On a mixer, switch, breaker and mains inlet sit in a plastic panel. The housing behind is vented and gets damp. This box encloses their live contacts.

Origin: the inlet's centre on the panel's inner face; x along the panel, y up, depth inward.
- The panel is flat over a 74 mm square round the inlet, and 51 mm wide beyond it toward −x.
- Behind the panel, with tabs: inlet 15 mm deep; breaker at x = −57, 37 mm deep; switch at x = −113, 11 mm deep, through an opening that ends at x = −137.
- Panel holes for 3.5 mm tapping screws from outside: (±28, ±28) and (−78, ±16).
- A motor cord leaves downward through an M16 gland with a 22 mm nut inside.
- A turning shaft ends 86 mm deep.
- IP44; must not feed a fire; the leads need room to bend.
- 20,000 a year.

Live contacts in a damp space call for an insulating box that resists flame, so I mould it in ABS of grade V0. The walls are 2 mm thick with 1° of draft.

Its outline follows the panel: a 70 mm square round the inlet and a 46 mm wide neck, 176 mm long in all. It is 64 mm deep. That leaves about 26 mm behind the breaker's tabs, and 21 mm to the turning shaft. A straight insulated push-on terminal takes about 13 of those 26 mm, so the leads have 13 mm to bend. A box 10 mm shallower would leave them only 3 mm, which is too little.

The rim is 4 mm wide, to carry a soft gasket. At the six screws, bosses stand 1.3 mm above it. They seat on the panel and so set how far the gasket is squeezed, however hard the screws are driven. The walls curve inward round each boss, which keeps the screws inside the seal line and the plastic thin. Pilot holes are 12.5 mm deep.

The gland's 16.2 mm hole is in the lower wall, 32 mm in from the rim, where its nut clears both the inlet's tabs and the floor.

The model, in FreeCAD:

```python
"""Switch box.

x and y run as in the brief, but the inlet's centre is at x = 44.
z = 0 is the rim, 1.3 mm short of the panel's inner face, and z points out toward the panel.
"""

from math import copysign, radians, tan

import FreeCAD as App
import Part
from FreeCAD import Vector

INLET_Y = 44
INLET_PITCH = 56
SMALL_PILOT = 2.8
SMALL_PILOT_L = 12.5
BOX_END, BOX_W, BOX_BAY, BOX_H, BOX_WALL, BOX_RIM, BOX_CORNER, BOX_DRAFT = -97, 46, 70, 64, 2, 4, 7, 1
BOX_BOSS, BOX_SCREW = 8, (-34, 16)
BOX_GAP = 1.3
GLAND_D = 16
GLAND_DEPTH = 32
INLET_SCREWS = [(INLET_Y + x * INLET_PITCH / 2, y * INLET_PITCH / 2) for x in (-1, 1) for y in (-1, 1)]
BOX_SCREWS = [*INLET_SCREWS, *[(BOX_SCREW[0], y * BOX_SCREW[1]) for y in (-1, 1)]]


def box_outline(inset, z):
    end = BOX_END + inset
    bay_start, bay_end = INLET_Y - BOX_BAY / 2 + inset, INLET_Y + BOX_BAY / 2 - inset
    y, bay_y = BOX_W / 2 - inset, BOX_BAY / 2 - inset
    outer, inner = BOX_CORNER - inset, 2 + inset
    corners = [
        (end, -y, outer),
        (bay_start, -y, inner),
        (bay_start, -bay_y, outer),
        (bay_end, -bay_y, outer),
        (bay_end, bay_y, outer),
        (bay_start, bay_y, outer),
        (bay_start, y, inner),
        (end, y, outer),
    ]
    points = [Vector(px, py, z) for px, py, _ in corners]
    arcs = []
    for i, (_, _, radius) in enumerate(corners):
        point = points[i]
        start = point + (points[i - 1] - point).normalize() * radius
        stop = point + (points[(i + 1) % len(points)] - point).normalize() * radius
        centre = start + stop - point
        middle = centre + (point - centre).normalize() * radius
        arcs.append((start, middle, stop))
    edges = []
    for i, (start, middle, stop) in enumerate(arcs):
        next_start = arcs[(i + 1) % len(arcs)][0]
        edges.append(Part.Arc(start, middle, stop).toShape())
        edges.append(Part.LineSegment(stop, next_start).toShape())
    return Part.Wire(edges)


def box_block(inset, height):
    """The outline drawn down from z = 0, narrowing with the draft."""
    floor = box_outline(inset + height * tan(radians(BOX_DRAFT)), -height)
    return Part.makeLoft([box_outline(inset, 0), floor], True, True)


GLAND_SPOT = App.Placement(
    Vector(INLET_Y, BOX_RIM - BOX_WALL - BOX_BAY / 2, 0), App.Rotation(Vector(1, 0, 0), 90 + BOX_DRAFT)
) * App.Placement(Vector(0, -GLAND_DEPTH, 0), App.Rotation())  # on the box's lower wall


def slot(width, z):
    r, y = width / 2, BOX_RIM
    return Part.Wire([
        Part.Arc(Vector(r, y, z), Vector(0, y + r, z), Vector(-r, y, z)).toShape(),
        Part.LineSegment(Vector(-r, y, z), Vector(-r, -y, z)).toShape(),
        Part.Arc(Vector(-r, -y, z), Vector(0, -y - r, z), Vector(r, -y, z)).toShape(),
        Part.LineSegment(Vector(r, -y, z), Vector(r, y, z)).toShape(),
    ])


def box_flutes(width, z):
    """The box's walls bend inward round each screw, from z to the floor."""
    floor_width = width + 2 * BOX_H * tan(radians(BOX_DRAFT / 2))
    flute = Part.makeLoft([slot(width, z), slot(floor_width, z - BOX_H)], True, True)
    return [flute.translated(Vector(x, y + copysign(BOX_RIM, y), 0)) for x, y in BOX_SCREWS]


def switch_box_body():
    room = box_block(BOX_RIM, BOX_H - BOX_WALL).cut(box_flutes(BOX_BOSS, 0))
    rim = Part.Face(box_outline(0, -BOX_WALL)).extrude(Vector(0, 0, BOX_WALL))
    spacers = [
        Part.makeCylinder(BOX_CORNER - BOX_RIM - 0.1, BOX_GAP, Vector(x, y, 0)) for x, y in BOX_SCREWS
    ]
    pilots = [
        Part.makeCone(
            SMALL_PILOT / 2 - 0.12, SMALL_PILOT / 2, SMALL_PILOT_L, Vector(x, y, BOX_GAP - SMALL_PILOT_L)
        )
        for x, y in BOX_SCREWS
    ]
    return (
        box_block(BOX_RIM - BOX_WALL, BOX_H)
        .fuse(rim)
        .cut(room)
        .cut(box_flutes(BOX_BOSS - 2 * BOX_WALL, -SMALL_PILOT_L - 1))
        .fuse(spacers)
        .cut(pilots)
    )


gland_hole = Part.makeCylinder(GLAND_D / 2 + 0.1, 4 * BOX_WALL, Vector(0, 0, -2 * BOX_WALL))
gland_hole.Placement = GLAND_SPOT

result = switch_box_body().cut(gland_hole).removeSplitter()
Part.show(result)
```
